- Main side of the frame inside a prosthetic hand; it holds every axis. One per hand, 1,000 a year.
- Datum: wrist axis at the base plate's front face. Positions are (forward, toward the back of the hand), in mm.
- Knuckle pin 3 mm at (79.5, 24); M6 thumb axle, clamped by a nut, at (64.5, −31); 6 mm shaft at (27, −6); 4.46 mm pilot of a cross bar at (68, 21.5).
- Outer face 13.4 mm to the thumb side; a link runs 10.2 mm from the axis.
- A 9 mm sleeve crosses the plane at 14 mm radius round the shaft, over 87°.
- An elastic stop, 13 mm wide, sits at the end of that path.
- A 2 mm hexagon key passes through the plate at (52.7, −15.9), to turn the eccentric that sets the thumb's pinch.
- Base plate: two M3 screws 5.6 mm to the thumb side, 10.7 mm above and below the axis, and a 2 mm dowel 0.2 mm to the thumb side, 10.7 mm above it. The cable guide passes between them.
- Loads: 790 N at the shaft (640 N, applied 6.7 mm outside the plate), 550 N at the knuckle, 50 N sideways on the thumb, 69 mm from its axle.

The sideways knock sets the section. It bends the plate across its thin direction, so I leave the front as one web, 20 mm wide. In 2.28 mm sheet that gives 50 × 69 / (20 × 2.28² / 6) = 200 MPa, and S355 yields at 355. The key's 5 mm hole lies where the web is wider, and leaves 23 mm of steel.

One plate with every hole in it keeps the axes in line without a machined housing. Laser cutting makes the outline, a window that saves mass, the 9.8 mm curved slot for the sleeve, the hole for the key and the pocket for the stop. The pocket locates the stop's back and widens from 13.4 to 15 mm toward the front, where rubber has to bulge. The bearing holes are reamed afterwards.

Two feet, bent in one stroke, lie on the base plate. They are 11.8 mm apart, which lets the cable guide through. They take two clinch nuts and have one dowel hole. The nuts' holes begin 1.1 mm from the end of the bend, which would pull them oval, so they are drilled to 4.2 mm after bending. Two M3 holes beside the pocket are tapped for the stop's seat. Zinc plating protects the sheet.

The model, in CadQuery:

```python
"""Keel. The frame's thumb side, which carries all three axes and the buffer.

X runs toward the forearm, Y toward the little finger, Z toward the back of the hand.
The origin is on the wrist axis, 12 mm behind the base plate's front face."""

import math
import cadquery as cq


def polar(centre, radius, angle):
    return centre[0] + radius * math.cos(math.radians(angle)), centre[1] + radius * math.sin(math.radians(angle))


KNUCKLE = (-91.5, 24)
THUMB = (-76.5, -31)
SHAFT = (-39, -6)
THUMB_PUSH = (20, 52)  # journal of the finger link on the thumb lever
THROW = 0.8  # of the eccentric there, drawn at mid range: it moves the thumb's tip 2.9 mm either way
CRANK_LOW = (14, 198)  # pin of the transfer link and the spring
ANCHOR = (-80, 21.5)
CRANK_SWING, OVERRUN = 72, 15  # to the open stop; and the room past shut, in which the buffer works
PUSH_PIN = polar(THUMB, *THUMB_PUSH)
CRANK_PIN = polar(SHAFT, *CRANK_LOW)
PUSH_SCREW = polar(PUSH_PIN, -THROW, THUMB_PUSH[1])
KEEL_T = 2.28
REAMED = 0.03
PIN_D = 3
JOURNAL_D = 6
DOWEL_D = 2
M3 = 3
AXLE_THREAD = 6
CLINCH_SHANK = (4.2, 0.9)
KEEL_Y = -13.4
BASE_X = -12
FRONT_X = -86
KEEL_FOOT = (15.5, 16)
KEEL_SCREWS = [(-5.6, 10.7), (-5.6, -10.7)]
KEEL_DOWEL = (-0.2, 10.7)
KEEL_EYE = 4.6
ANCHOR_EYE = 4.1
HUB_R = 6
CABLE_GAP, STOP_SLOT, STOP_RIM, KEY_HOLE = 11.8, 9.8, 23, 5
FRAME_FRONT, NOSE_ROOT_R = -83.2, 1.2
KEEL_WINDOW = [(-39.5, 11, 2.5), (-39.5, 4.5, 2.5), (-29.5, 2, 2.5), (-29.5, 9.5, 2.5)]
BUFFER_AIM = CRANK_LOW[1] - 96  # square to the crank, half way through a hard blow
BUFFER_W = 13
BUFFER_ENDS = (2.5, 16)
BUFFER_R = 1.5
BUFFER_TAIL, TAIL_NECK = (19.3, 4.5), 3  # place and diameter
BUFFER_PLAY, BULGE_ROOM = 0.2, 1
SEAT_R = 5
SEAT_SCREWS = [(BUFFER_ENDS[1] + SEAT_R, way * BUFFER_W / 2) for way in (1, -1)]
PILOT_D = 4.5


def bearing(a, b):
    return math.degrees(math.atan2(b[1] - a[1], b[0] - a[0]))


def side_plane(y, at=(0, 0)):
    """Workplane across the hand: its x and y are the hand's x and z, its normal points to the thumb side."""
    return cq.Workplane("XZ", origin=(at[0], y, at[1]))


def belt(plane, wheels):
    """The wire of a belt laid anticlockwise round circles (x, y, radius); a negative radius is a hollow corner."""
    runs = []
    for a, b in zip(wheels, wheels[1:] + wheels[:1]):
        out = bearing(a, b) - math.degrees(math.acos((a[2] - b[2]) / math.dist(a[:2], b[:2])))
        runs.append((out, polar(a, a[2], out), polar(b, b[2], out)))
    wire = plane.moveTo(*runs[-1][2])
    for wheel, (before, _, _), (after, end, ahead) in zip(wheels, runs[-1:] + runs, runs):
        if wheel[2]:
            wrap = (after - before) % 360 - 360 * (wheel[2] < 0)
            wire = wire.threePointArc(polar(wheel, wheel[2], before + wrap / 2), end)
        wire = wire.lineTo(*ahead)
    return wire.close()


def slot_arc(plane, centre, radius, start, end, width):
    """The wire of a round-ended slot along an arc, from the angle start to the angle end."""
    inner, outer, mid = radius - width / 2, radius + width / 2, (start + end) / 2
    return (
        plane.moveTo(*polar(centre, outer, start))
        .threePointArc(polar(centre, outer, mid), polar(centre, outer, end))
        .threePointArc(polar(polar(centre, radius, end), width / 2, end + 90), polar(centre, inner, end))
        .threePointArc(polar(centre, inner, mid), polar(centre, inner, start))
        .threePointArc(polar(polar(centre, radius, start), width / 2, start - 90), polar(centre, outer, start))
        .close()
    )


KEEL_BEND_X = BASE_X - 2 * KEEL_T
SEAT_HOLES = [polar(polar(CRANK_PIN, along, BUFFER_AIM), aside, BUFFER_AIM + 90) for along, aside in SEAT_SCREWS]


def frame_nose(eye):
    return [(*ANCHOR, ANCHOR_EYE), (FRONT_X + 0.5, KNUCKLE[1] + 2.3, -1.5), (*KNUCKLE, eye), (FRAME_FRONT - NOSE_ROOT_R, KNUCKLE[1] - eye - NOSE_ROOT_R, -NOSE_ROOT_R)]


def buffer_pocket(plane):
    """It holds the buffer's back, and widens toward its face, so that the buffer can bulge."""
    (front, back), wide = BUFFER_ENDS, STOP_SLOT / 2
    flank = [(front + BULGE_ROOM + BUFFER_R, BUFFER_W / 2 + BULGE_ROOM - wide, wide), (back - BUFFER_R, BUFFER_W / 2 + BUFFER_PLAY - BUFFER_R, BUFFER_R)]
    return belt(plane, [(0, 0, wide), *((x, -y, r) for x, y, r in flank), *flank[::-1]])


def keel_plate():
    """Its front is one web, 20 wide: 50 N on the side of the thumb's tip stress it to 200 MPa across."""
    side = side_plane(KEEL_Y)
    buffer = side_plane(KEEL_Y, CRANK_PIN).transformed(rotate=(0, 0, BUFFER_AIM))
    outline = [(KEEL_BEND_X, KEEL_FOOT[0], 0), *frame_nose(KEEL_EYE), (*THUMB, HUB_R + 0.5), (*SHAFT, STOP_RIM), (KEEL_BEND_X, -KEEL_FOOT[0], 0)]
    plate = belt(side, outline).extrude(-KEEL_T)
    plate = belt(plate.copyWorkplane(side), KEEL_WINDOW).cutBlind(-KEEL_T)
    radius, low = CRANK_LOW
    plate = slot_arc(plate.copyWorkplane(side), SHAFT, radius, low - OVERRUN, low + CRANK_SWING, STOP_SLOT).cutBlind(-KEEL_T)
    plate = buffer_pocket(plate.copyWorkplane(buffer)).cutBlind(-KEEL_T)
    # the round tail by which the buffer hangs in the keel
    at, d = BUFFER_TAIL
    plate = plate.copyWorkplane(buffer).moveTo(at, 0).circle((d + BUFFER_PLAY) / 2).cutBlind(-KEEL_T)
    plate = plate.copyWorkplane(buffer).moveTo(at - d / 2, 0).rect(d, TAIL_NECK + BUFFER_PLAY).cutBlind(-KEEL_T)
    plate = plate.copyWorkplane(side).pushPoints([PUSH_SCREW]).hole(KEY_HOLE, KEEL_T)
    return plate.copyWorkplane(side).moveTo(KEEL_BEND_X, 0).circle(CABLE_GAP / 2).cutBlind(-KEEL_T)


KEEL_HOLES = [(KNUCKLE, PIN_D), (THUMB, AXLE_THREAD + REAMED), (SHAFT, JOURNAL_D), (ANCHOR, PILOT_D)]


def flange(root, width, length, thickness):
    """A flange that leaves the plate's outer face at root, heading along X, and bends a right angle toward Y."""
    outer = 2 * thickness
    centre = (0, outer)
    return (
        cq.Workplane("XY", origin=root)
        .moveTo(0, 0)
        .threePointArc(polar(centre, outer, -45), (outer, outer))
        .lineTo(outer, length)
        .lineTo(thickness, length)
        .lineTo(thickness, outer)
        .threePointArc(polar(centre, thickness, -45), (0, thickness))
        .close()
        .extrude(width / 2, both=True)
    )


half, length = KEEL_FOOT
foot = half - CABLE_GAP / 2
keel = keel_plate()
for way in (1, -1):
    keel = keel.union(flange((KEEL_BEND_X, KEEL_Y, way * (half - foot / 2)), foot, length, KEEL_T))
for at, d in [*KEEL_HOLES, *((at, M3) for at in SEAT_HOLES)]:
    keel = keel.copyWorkplane(side_plane(KEEL_Y)).pushPoints([at]).hole(d, KEEL_T)
base = cq.Workplane("YZ", origin=(BASE_X, 0, 0))
keel = keel.copyWorkplane(base).pushPoints(KEEL_SCREWS).hole(CLINCH_SHANK[0], KEEL_T)
keel = keel.copyWorkplane(base).pushPoints([KEEL_DOWEL]).hole(DOWEL_D + REAMED, KEEL_T)

result = keel
```
